- The moving seal of a 0.5 mL glass syringe that doses watery reagents, dilute acids, bleach and peroxide.
- Barrel: bore 4.61 mm, with a polished 0.15 mm chamfer at its mouth.
- Sealing plug, at the barrel's far end: with the drive at its upper stop, its flat face is 6.1 mm from the rod's shoulder, and the tip must not touch it.
- Rod, measured from its 4 mm shoulder: a stub 2.56 mm thick and 4 mm long, with a barb 2.9 mm across between 1.2 and 2.2 mm. The stub's end is bevelled to 2.26 mm.
- Motion: 30 mm strokes at up to 15 mm/s, all day, unlubricated.
- Pressure: 7 bar in use; the drive stalls at 45 N.
- Refilling pulls with about 15 N.
- Room temperature 15 to 30 °C.
- It is a wearing part that staff replace. First fit takes 50 a year.

PTFE runs dry on glass and bears every liquid on the list, so one piece can be both seal and piston. It is turned from rod in one chucking, which keeps the lips concentric with the socket.

Three lips, each 0.3 mm wide, measure 4.69 mm and are squeezed by 0.08 mm in the bore. Cooling to 15 °C takes about 0.02 of that. Narrow lips keep the drag down, and the waist below them, at 4.5 mm, stays clear of the glass. A bevelled nose leads the tip into the barrel. The tip is 6 mm long, and so stops 0.1 mm short of the sealing plug.

The socket is 2.5 mm wide and grips the stub lightly. A groove inside snaps over the barb for the refill pull. The socket is exactly as deep as the stub is long, so stub and shoulder both push: 45 N over the 11 mm² left inside the chamfers is 4 MPa.

The part in CadQuery (millimetres):

```python
"""Plunger tip."""

import cadquery as cq

STUB_L = 4
BARB_D = 2.9
BARB_Z = 1.2
BARB_L = 1
TIP_D, TIP_L, TIP_WAIST_D, TIP_BORE, TIP_NOSE = 4.69, 6, 4.5, 2.5, 0.2
TIP_LIPS, TIP_LIP, TIP_LIP_PITCH = 3, 0.3, 0.8  # they seal by 0.08 of squeeze, of which cooling to 15 C takes 0.02
TIP_LEAD = 0.1

LIP_TOPS = [TIP_L - TIP_NOSE - k * TIP_LIP_PITCH for k in range(TIP_LIPS)]
TIP_GROOVES = [(top, top + TIP_LIP_PITCH - TIP_LIP) for top in LIP_TOPS[1:]]


def between_lips(body, grooves):
    for low, high in grooves:
        ring = (
            cq.Workplane("XY", origin=(0, 0, low))
            .circle((TIP_D + 1) / 2)
            .circle(TIP_WAIST_D / 2)
            .extrude(high - low)
        )
        body = body.cut(ring)
    return body


waist_l = LIP_TOPS[-1] - TIP_LIP
head = (
    cq.Workplane("XY", origin=(0, 0, waist_l))
    .circle(TIP_D / 2)
    .extrude(TIP_L - waist_l)
    .faces(">Z")
    .chamfer(TIP_NOSE)
)
tip = cq.Workplane("XY").circle(TIP_WAIST_D / 2).extrude(waist_l).union(head)
tip = between_lips(tip, TIP_GROOVES)

socket = cq.Workplane("XY").circle(TIP_BORE / 2).extrude(STUB_L)
tip = tip.cut(socket).faces("<Z").edges(cq.selectors.RadiusNthSelector(0)).chamfer(TIP_LEAD)

barb = cq.Workplane("XY", origin=(0, 0, BARB_Z)).circle(BARB_D / 2).extrude(BARB_L)
tip = tip.cut(barb)  # for the barb

result = tip
```
